Two of these carry the receiver on top of a walking robot, one at each side, which makes 40,000 a year. Taking the axis of a 6 mm cross tube as datum, the tube has shoulders 45.2 mm apart and 3.4 mm spigots, between two plates whose faces are 47 mm apart, with ears of 6.5 mm radius round the axis; the tube goes in last, from the outside and 20 degrees above level, and its end screws then draw the plates together. The receiver's flat base lies 13.8 mm above the axis, and its two barbed pins come down 19.5 mm inboard, 11 mm to each side of the middle, each 2.6 x 1 mm with a 0.5 mm barb on its outer side that catches 0.9 mm below the base; a pin goes in with 1.5 N and lets go at 6 N.

The gap between a tube shoulder and a plate is (47 - 45.2) / 2 = 0.9 mm, so 0.9 mm sheet can be clamped there without any fastener of its own. I fold a channel from 5052-H32 in a progressive die, with its web on top as the receiver's seat.

Each side narrows from the 18 mm web to a fork round the spigot. The 3.5 mm slot opens outward and 20 degrees upward, along the tube's way in, and its mouth is rounded by 0.6 mm. The fork's radius of 5.3 mm stays behind the plate's ear.

The two holes in the web are 2.8 x 1.8 mm and sit 10.65 mm from the middle. That puts their outer edges 0.05 mm from the pins, so the barbs hook under by 0.45 mm, and leaves room inside for the pins to bend. Only friction holds the angle, so the receiver should be on while the screws are tightened.

The part in build123d (millimetres):

```python
"""Receiver holder. A stirrup with its web upward (-y). The upper tube's screws clamp its forks between the tube's shoulders and the plates."""

import math
from build123d import *

TH = 0.9  # folded channels and holders; every bend has an inside radius of one thickness
PIN_HOLE = 3.5
TUBE_L = 47
UPPER_TUBE = (37.5, 32.5)
DECK, DECK_FROM, DECK_TO = 46.3, 13.5, 31.5  # top of the receiver holders
FORK_R, FORK_ANGLE = 5.3, 20  # their forks open outward and a little upward, behind the plates' ears
POD_PIN = (18, 11)
POD_PIN_W = 2.6
TONGUE_T = 1
POD_BARB = 0.5


def polar(centre, radius, angle):
    return centre[0] + radius * math.cos(math.radians(angle)), centre[1] + radius * math.sin(math.radians(angle))


def heading(a, b):
    return math.degrees(math.atan2(b[1] - a[1], b[0] - a[0]))


def belt(*circles):
    """The face inside a belt that runs anticlockwise round circles (x, y, r); r < 0 is a hollow, r = 0 a corner."""
    pairs = list(zip(circles, circles[1:] + circles[:1]))
    normals = [heading(a, b) - math.degrees(math.acos((a[2] - b[2]) / math.dist(a[:2], b[:2]))) for a, b in pairs]
    edges = []
    for (a, b), normal, following in zip(pairs, normals, normals[1:] + normals[:1]):
        start, end = polar(a, a[2], normal), polar(b, b[2], normal)
        edges.append(Edge.make_line(start, end))
        if b[2]:
            sweep = (following - normal) % 360 - 360 * (b[2] < 0)
            edges.append(Edge.make_three_point_arc(end, polar(b, b[2], normal + sweep / 2), polar(b, b[2], following)))
    return Face(Wire(edges))


def rounded(*corners):
    """A polygon of corners (x, y, radius)."""
    if sum(a[0] * b[1] - a[1] * b[0] for a, b in zip(corners, corners[1:] + corners[:1])) < 0:
        corners = corners[::-1]
    circles = []
    for a, b, c in zip(corners[-1:] + corners, corners, corners[1:] + corners[:1]):
        turn = (heading(b, c) - heading(a, b) + 180) % 360 - 180
        r = math.copysign(b[2], turn)
        circles.append((*polar(b, r / math.cos(math.radians(turn / 2)), heading(a, b) + 90 + turn / 2), r))
    return belt(*circles)


def folded(t, *middle):
    """The section of a strip t thick that is bent along this middle line."""
    ways = [heading(a, b) for a, b in zip(middle, middle[1:])]
    sides = {1: [], -1: []}
    for point, before, after in zip(middle, ways[:1] + ways, ways + ways[-1:]):
        turn = (after - before + 180) % 360 - 180
        for side, corners in sides.items():
            radius = 0 if not turn else t if turn * side > 0 else 2 * t
            corners.append((*polar(point, side * t / 2 / math.cos(math.radians(turn / 2)), before + 90 + turn / 2), radius))
    return rounded(*sides[-1], *sides[1][::-1])


def channel(width, edge, x, t=TH):
    """The section at x of a channel whose bends begin at y = -edge and whose web lies below."""
    z, y = (width - t) / 2, -edge - 1.5 * t
    return Plane.YZ.offset(x) * folded(t, (0.5 - edge, -z), (y, -z), (y, z), (0.5 - edge, z))


edge, width = DECK - UPPER_TUBE[1] - 2 * TH, TUBE_L
x0, x1 = DECK_FROM - UPPER_TUBE[0], DECK_TO - UPPER_TUBE[0]
with BuildPart() as holder:
    extrude(channel(width, edge, x0), x1 - x0, dir=(1, 0, 0))
    with BuildSketch(Plane.XY.offset(-width / 2), Plane.XY.offset(width / 2 - TH)) as fork:
        add(belt((x0, -edge, 0), (x1, -edge, 0), (x1, 0.5 - edge, 0), (0, 0, FORK_R), (x0, 0.5 - edge, 0)))
        SlotCenterPoint(polar((0, 0), FORK_R, -FORK_ANGLE), (0, 0), PIN_HOLE, mode=Mode.SUBTRACT)
        fillet(fork.vertices().sort_by_distance((*polar((0, 0), FORK_R, -FORK_ANGLE), 0))[:2], 0.6)
    extrude(amount=TH)
    with BuildSketch(Plane.XZ):
        with Locations(*[(POD_PIN[0] - UPPER_TUBE[0], way * (POD_PIN[1] - 0.35)) for way in (1, -1)]):
            RectangleRounded(POD_PIN_W + 0.2, TONGUE_T + POD_BARB + 0.3, 0.2)
    extrude(amount=20, mode=Mode.SUBTRACT)

result = holder.part
```
